A robot's lift is driven by a crank, and this pin joins the crank to its connecting rod. Datum: the crank's front face, outward positive.

- The crank is a 20 mm steel plate that can be bored and recessed to suit. The gearmotor's flange lies against its back, so nothing may stand out there.
- The rod's spherical bearing has a 20 mm bore and an inner ring 16 mm wide, from +2 to +18. The ring must be clamped, so that only the bearing's lining slides.
- A washer and an M6 screw close the outer end.
- The rod pushes with up to 6.35 kN while the crank turns through 144 degrees.
- The pin must never work out forwards.
- 1,500 a year.

The pin overhangs, so what counts is bending at the journal's root. The load acts 8 mm out: 6,350 × 8 = 51 N m, or 65 MPa in 20 mm. C45 carries that, and a 0.25 mm fillet eases the step. The corner of the bearing's inner ring may be as small as 0.3 mm, so a 0.4 mm fillet would be up to 0.1 mm too large and could hold the ring off its shoulder. With a tolerance of 0.05 mm either way, this one stays within 0.3 mm.

The seat is thicker, 25.04 mm, and is pressed into a 25 mm bore. It stands 2 mm out of the crank, and its shoulder is the stop for the bearing's inner ring. The journal ends at 17.7, which is 0.3 mm short of the ring, so the washer clamps the ring and not the pin. An M6 thread 15 mm deep takes the screw.

A head of 30 x 3 mm lies in a recess at the crank's back. The pin goes in from behind and can't be drawn out forwards, even if the press fit slackens. The head ends 0.2 mm inside the plate, clear of the flange. Seat and journal are ground.

CAD program (CadQuery, mm):

```python
"""Crank pin."""

import math
import cadquery as cq

PITCH = {3: 0.5, 4: 0.7, 5: 0.8, 6: 1, 8: 1.25, 10: 1.5, 12: 1.75}  # ISO 261 coarse
TAP_DRILL = {3: 2.5, 4: 3.3, 5: 4.2, 6: 5, 8: 6.8, 10: 8.5, 12: 10.2}
LEAD_IN = 0.5


def tan(angle):
    return math.tan(math.radians(angle))


PIN_D = 20
PIN_PRESS = 0.04
END_PLAY = 0.2
GROOVE_W = 1.3
PLATE_T = 20
BALL_W = 16
CRANK_SEAT = 25
CRANK_SHOULDER = 2
CRANK_HEAD = (30, 3)


def tapped_hole(d, depth):
    """A blind tapped hole down from z = 0, with its tap drill's run-out and point."""
    core, deep = TAP_DRILL[d] / 2, -depth - 3 * PITCH[d]
    return (
        cq.Workplane("XZ")
        .polyline([(0, 0), (d / 2, 0), (d / 2, -depth), (core, -depth), (core, deep), (0, deep - core * tan(20))])
        .close()
        .revolve(360, (0, 0), (0, 1))
    )


def groove(before, root, after, z):
    """A groove for a ring, or a relief for the grinding wheel, between two radii."""
    return [(before, z), (root, z), (root, z + GROOVE_W), (after, z + GROOVE_W)]


CRANK_SEAT_R = (CRANK_SEAT + PIN_PRESS) / 2
CRANK_NECK = CRANK_HEAD[1] + END_PLAY - PLATE_T
CRANK_TIP = CRANK_SHOULDER + BALL_W - 0.3  # the washer clamps the ball
CRANK_ROOT = 0.25  # journal j6; the fillet at its root, +-0.05, clears the ring's corner of 0.3
CRANK_THREAD = (6, 15)

pin = (
    cq.Workplane("XZ")
    .polyline([
        (0, CRANK_NECK - CRANK_HEAD[1]),
        (CRANK_HEAD[0] / 2, CRANK_NECK - CRANK_HEAD[1]),
        *groove(CRANK_HEAD[0] / 2, CRANK_SEAT / 2 - 0.3, CRANK_SEAT_R, CRANK_NECK),
        (CRANK_SEAT_R, CRANK_SHOULDER - LEAD_IN),
        (CRANK_SEAT_R - LEAD_IN, CRANK_SHOULDER),
    ])
    .lineTo(PIN_D / 2 + CRANK_ROOT, CRANK_SHOULDER)
    .tangentArcPoint((PIN_D / 2, CRANK_SHOULDER + CRANK_ROOT), relative=False)
    .lineTo(PIN_D / 2, CRANK_TIP - LEAD_IN)
    .lineTo(PIN_D / 2 - LEAD_IN, CRANK_TIP)
    .lineTo(0, CRANK_TIP)
    .close()
    .revolve(360, (0, 0), (0, 1))
    .cut(tapped_hole(*CRANK_THREAD).translate((0, 0, CRANK_TIP)))
)

result = pin
```
